A hook that hangs a tool balancer from an overhead eye needs a gate. The eye, of 10 mm bar, pushes it inward on the way in; afterwards it must close by itself and keep a slack eye from slipping out.

Origin at the gate's pivot, X toward the hook's opening, Y up. The pivot is a 3 mm rivet through a lug on the hook; the lug is 2.6 mm thick and 3.2 mm in radius. On the rivet, one on each side of the lug, sit the two coils of a return spring, 7 mm across. They reach 5.9 mm from the lug's middle plane, and their ends push outward at X 3.8, Y 14.6. The inner face of the hook's tip passes X 4.9 at Y 20.7 and slopes away below that. The gate must swing 44° inward.

About 3 N at its end should open it. Indoors; 20,000 a year.

The gate has to straddle the lug and both spring coils, and it must stop against the hook's tip. A strip folded to a U does this in one piece. I stamp it from 0.8 mm DC01 in a progressive die and paint it.

- It is 13.5 mm wide outside and 11.9 mm inside, which just takes the 11.8 mm over the coils.
- The web's outer face is at X 4.8 and ends at Y 20.7, where it meets the inside of the hook's tip. The spring's ends press on the web from within.
- The cheeks are widest round the pivot and taper to the tip, which leaves more room in the hook when the gate is closed.
- The bends have a 0.8 mm inside radius, equal to the sheet.
- The 3.2 mm rivet holes stay 1.6 mm clear of the bends, so folding doesn't distort them.

The part in build123d (millimetres):

```python
"""Top latch."""

from build123d import *

RIVET_HOLE = 3.2
TOP_LATCH_T, TOP_LATCH_WEB, TOP_LATCH_H = 0.8, 4.8, 20.7
TOP_LATCH_W = 13.5
TOP_CHEEK = [(TOP_LATCH_WEB, -3.5), (TOP_LATCH_WEB, TOP_LATCH_H), (1, TOP_LATCH_H, 0.6), (-4.2, -3.5, 3.3)]


def rounded(corners):
    """A face from corners (x, y) or (x, y, radius)."""
    with BuildSketch(mode=Mode.PRIVATE) as face:
        with BuildLine():
            FilletPolyline([c[:2] for c in corners], radius=[(*c, 0)[2] for c in corners], close=True)
        make_face()
    return face.sketch


cheek = TOP_CHEEK
web = TOP_LATCH_WEB
width = TOP_LATCH_W
t = TOP_LATCH_T
holes = [(0, 0)]

with BuildPart(mode=Mode.PRIVATE) as folded:
    with BuildSketch(Plane.XZ):
        with Locations((web, 0)):
            RectangleRounded(80, width, 2 * t, align=(Align.MAX, Align.CENTER))
        with Locations((web - t, 0)):
            RectangleRounded(80, width - 2 * t, t, align=(Align.MAX, Align.CENTER), mode=Mode.SUBTRACT)
    extrude(amount=50, both=True)
    extrude(rounded(cheek), amount=width, both=True, mode=Mode.INTERSECT)
    with Locations(*holes):
        Hole(RIVET_HOLE / 2)

result = folded.part
```
